A robot's forearm rolls ±195° on this shaft, and its cable must pass from outside the shaft into the forearm. Zero is the reducer's output face, with distances forward along the axis.

- Reducer output: 63 mm across and closed, with a 20 mm spigot 4 high and eight M8 on a 42 circle.
- Ball bearing: 80 bore, from 67 to 83.
- Lip seal: for a 105 mm surface, from 89 to 96.
- Forearm: flange at 102, spigot 72 × 4, twelve M6 and a 6 mm dowel on a 94 circle.
- Cable: 10 mm, coiled round the shaft behind the bearing, at no less than radius 36 to its inside. It needs an M5 clip, then a way in, edged with 2 mm rubber trim, and leaves at the front through a grommet for a 56 hole.

Peak torque is 98 N m, and bending from the loaded forearm comes on top. 400 a year.

The reducer's output is closed, so the cable can't come through it and has to enter from the side. That makes the shaft a cup: a 6 mm floor screwed to the reducer, a 56 mm bore and an open front. The bore just passes the M8 heads, which reach 42 + 13 = 55 mm across.

Behind the bearing the outside is 66 mm, which leaves a 5 mm wall and stays inside the coil. A rounded window 40 mm wide and 36 long lets the cable in, and a flat on the opposite side seats the clip, so the cable is held before it turns inward.

The front grows to 105 mm. This one diameter is the seal's surface and gives room for the forearm's M6 threads, and a step behind it locates the bearing. C45 bar is turned, the holes and window are milled, and the bearing seat and seal surface are ground.

CAD program (CadQuery, mm):

```python
"""Roll shaft. z runs forward along the axis; the reducer's output face, the brief's zero, is at z = 86."""

from math import radians, tan
import cadquery as cq

GRIP = 0.008
M6_PITCH, M8_CLEAR = 1, 9
DRILL_POINT = tan(radians(20))  # 140 degree drills
DOWEL_D, DOWEL_PRESSED = 6, 10  # ISO 8734, and how deep it is pressed in


def turn(profile):
    """Revolves (radius, height) points about z."""
    return cq.Workplane("XZ").polyline(profile).close().revolve(360, (0, 0, 0), (0, 1, 0))


COIL_CLIP_SCREW = 13
ROLL_SEAT_X = 50
ROLL_OUTPUT = 36
ROLL_OUTPUT_CIRCLE = 42
ROLL_OUTPUT_PILOT = 20
ROLL_BEARING, ROLL_BEARING_X, ROLL_SEAL = (80, 110, 16), 153, (105, 120)  # 6916 bearing and lip seal
SHAFT_REAR, SHAFT_FRONT, SHAFT_WAIST, SHAFT_BORE, SHAFT_WALL = ROLL_SEAT_X + ROLL_OUTPUT, 188, 66, 56, 6
FOREARM_CIRCLE, FOREARM_SCREWS, FOREARM_SPIGOT, SPIGOT_L = 94, 12, 72, 4
_journal, _land, _shoulder = (ROLL_BEARING[0] + GRIP) / 2, ROLL_SEAL[0] / 2, ROLL_BEARING_X + ROLL_BEARING[2]
SHAFT_OUTSIDE = [
    (SHAFT_WAIST / 2 - 1, SHAFT_REAR),
    (SHAFT_WAIST / 2, SHAFT_REAR + 1),
    (SHAFT_WAIST / 2, ROLL_BEARING_X - 8),
    (_journal - 1, ROLL_BEARING_X - 2),
    (_journal, ROLL_BEARING_X),
    (_journal, _shoulder),
    (_journal + 4, _shoulder),
    (_journal + 4, _shoulder + 1.5),
    (_land, _shoulder + 1.5),
    (_land, SHAFT_FRONT - 2.5),
    (_land - 1, SHAFT_FRONT),
]
SHAFT_INSIDE = [
    (ROLL_OUTPUT_PILOT / 2 + 0.5, SHAFT_REAR),
    (ROLL_OUTPUT_PILOT / 2, SHAFT_REAR + 0.5),
    (ROLL_OUTPUT_PILOT / 2, SHAFT_REAR + SHAFT_WALL),
    (SHAFT_BORE / 2, SHAFT_REAR + SHAFT_WALL),
    (SHAFT_BORE / 2, SHAFT_FRONT - 15),
    (FOREARM_SPIGOT / 2, SHAFT_FRONT - SPIGOT_L - 2),
    (FOREARM_SPIGOT / 2, SHAFT_FRONT - 0.5),
    (FOREARM_SPIGOT / 2 + 0.5, SHAFT_FRONT),
]

rear_holes = (
    cq.Workplane("XY", origin=(0, 0, SHAFT_REAR))
    .polarArray(ROLL_OUTPUT_CIRCLE / 2, 22.5, 360, 8)
    .circle(M8_CLEAR / 2)
    .extrude(SHAFT_WALL)
)

# M6, 13 deep; the tap drill goes three pitches deeper at its full diameter
r, depth = 6 / 2, 13
core, deep = r - M6_PITCH / 2, depth + 3 * M6_PITCH
tapped = turn([(0, 0), (r, 0), (r, -depth), (core, -depth), (core, -deep), (0, -deep - core * DRILL_POINT)]).val()
front_holes = (
    cq.Workplane("XY", origin=(0, 0, SHAFT_FRONT))
    .polarArray(FOREARM_CIRCLE / 2, 15, 360, FOREARM_SCREWS)
    .eachpoint(lambda loc: tapped.moved(loc), True)
)

# The hole that a dowel is pressed into
r, depth = DOWEL_D / 2, DOWEL_PRESSED + 0.5
dowel_hole = turn([(0, 0), (r, 0), (r, -depth), (0, -depth - r * DRILL_POINT)]).translate(
    (FOREARM_CIRCLE / 2, 0, SHAFT_FRONT)
)

WINDOW_X = 111
WINDOW_SIZE = (40, 36, 10)
COIL_END_X = 101
window = (
    cq.Workplane("YZ", origin=(-15, 0, WINDOW_X))
    .rect(*WINDOW_SIZE[:2])
    .extrude(-20)
    .edges("|X")
    .fillet(WINDOW_SIZE[2])
)

COIL_CLAMP = SHAFT_WAIST / 2 - 1  # the coil ends here, so that the lead lies still in its half turn on to the window
clamp_seat = (
    cq.Workplane("YZ", origin=(COIL_CLAMP, 0, COIL_END_X + 3))
    .rect(36, 40)
    .extrude(2)
    .edges("|X")
    .fillet(9)
)
coil_screw = cq.Workplane("YZ", origin=(COIL_CLAMP, 0, COIL_END_X + COIL_CLIP_SCREW)).circle(5 / 2).extrude(-5)

shaft = (
    turn([*SHAFT_OUTSIDE, *SHAFT_INSIDE[::-1]])
    .cut(rear_holes)
    .cut(front_holes)
    .cut(dowel_hole)
    .cut(window)
    .cut(clamp_seat)
    .cut(coil_screw)
)

result = shaft
```
